A change-over selector reverses a transformer's tapped winding by swinging a contact bridge through 32°. This is the fixed contact that the bridge never leaves. Radii are from the cylinder's axis, angles from the terminal's centre line.

- Two fingers, 14 mm wide, grip it from above and below across 10 mm, between radius 158 and 164.5 mm, anywhere within ±16°. Their tips reach 168.2 mm, the bridge's body 152.2 mm.
- Off the contact each finger closes in by about 1 mm. At assembly they are swung on from the side.
- Terminal: a round 20 mm stem with a level slot 10.1 mm wide, from radius 172 to 182 mm. Its nut outside the wall pulls outward and tends to twist it.
- Cylinder: bore radius 190 mm, with a groove 10.2 mm wide and 1.5 mm deep at this height.
- 350 A, 5 kA for 3 s, in oil at 100 °C.
- 900 needed yearly.

The fingers set the thickness, so the blade is laser-cut from 10 mm copper plate. Its ramps are machined afterwards, and it is brazed into the stem and silver-plated.

It spans 44°. At the end of the swing a finger's edge stands at 16 + 2.5 = 18.5°, and the flat runs on to about 19.8°, so contact is kept throughout. Beyond that, each end is ramped 2.5 mm deep over 6 mm on both faces. The fingers ride up these ramps when the bridge is swung in.

The inner edge, at radius 154 mm, clears the bridge by 1.8 mm. A notch 25 mm wide at the back lets the stem's fork reach over the blade. On both sides of it a heel enters the wall's groove. The heels keep the blade level, stop the stem from twisting and take the nut's pull on the groove's floor.

From the heels the back tapers to radius 175 mm at the ends. That leaves about 200 mm², or 1.7 A/mm².

The model, in build123d:

```python
"""Common blade."""

import math
from build123d import *

TUBE_R = 200
BORE_R = 190
CONTACT_R = 154
CONTACT_OUT = 175
CONTACT_T = 10
FORK_FLOOR = 182
COMMON_SPAN = 44
HEEL_SPAN = 14
HEEL_SEAT_R = BORE_R + 1.5
RAMP_L, RAMP_H = 6, 2.5  # lead-in for the fingers, which close by 1 each while off the blade


def polar(r, az, *rest):
    return (r * math.cos(math.radians(az)), r * math.sin(math.radians(az)), *rest)


def outline(points, plane=Plane.XY):
    """A closed sketch; a third number rounds that corner."""
    with BuildSketch(plane) as flat:
        with BuildLine():
            Polyline(*[p[:2] for p in points], close=True)
        make_face()
        for radius in sorted({p[2] for p in points if len(p) > 2}):
            corners = flat.vertices()
            fillet([min(corners, key=lambda v: math.dist((v.X, v.Y), p[:2])) for p in points if p[2:] == (radius,)], radius)
    return flat.sketch


span = COMMON_SPAN

half = CONTACT_T / 2
with BuildPart() as p:
    revolve(outline([(CONTACT_R, RAMP_H - half), (CONTACT_R + RAMP_H, -half), (HEEL_SEAT_R, -half), (HEEL_SEAT_R, half), (CONTACT_R + RAMP_H, half), (CONTACT_R, half - RAMP_H)], Plane.XZ.rotated((0, 0, -span / 2))), Axis.Z, span)
    for side in (-1, 1):
        if span > HEEL_SPAN:
            flank = [(CONTACT_OUT, span), (HEEL_SEAT_R + 0.1, HEEL_SPAN), (210, HEEL_SPAN), (210, span + 6), (CONTACT_OUT, span + 6)]
            extrude(outline([polar(r, side * angle / 2) for r, angle in flank]), half, both=True, mode=Mode.SUBTRACT)
        for face in (-1, 1):
            ramp = [(0, face * (half - RAMP_H)), (-side * RAMP_L, face * half), (0, face * half)]
            extrude(outline(ramp, Plane.YZ.rotated((0, 0, side * span / 2))), TUBE_R, mode=Mode.SUBTRACT)
    extrude(outline([(FORK_FLOOR, -12.5, 2.5), (TUBE_R, -12.5), (TUBE_R, 12.5), (FORK_FLOOR, 12.5, 2.5)]), half, both=True, mode=Mode.SUBTRACT)

result = p.part
```
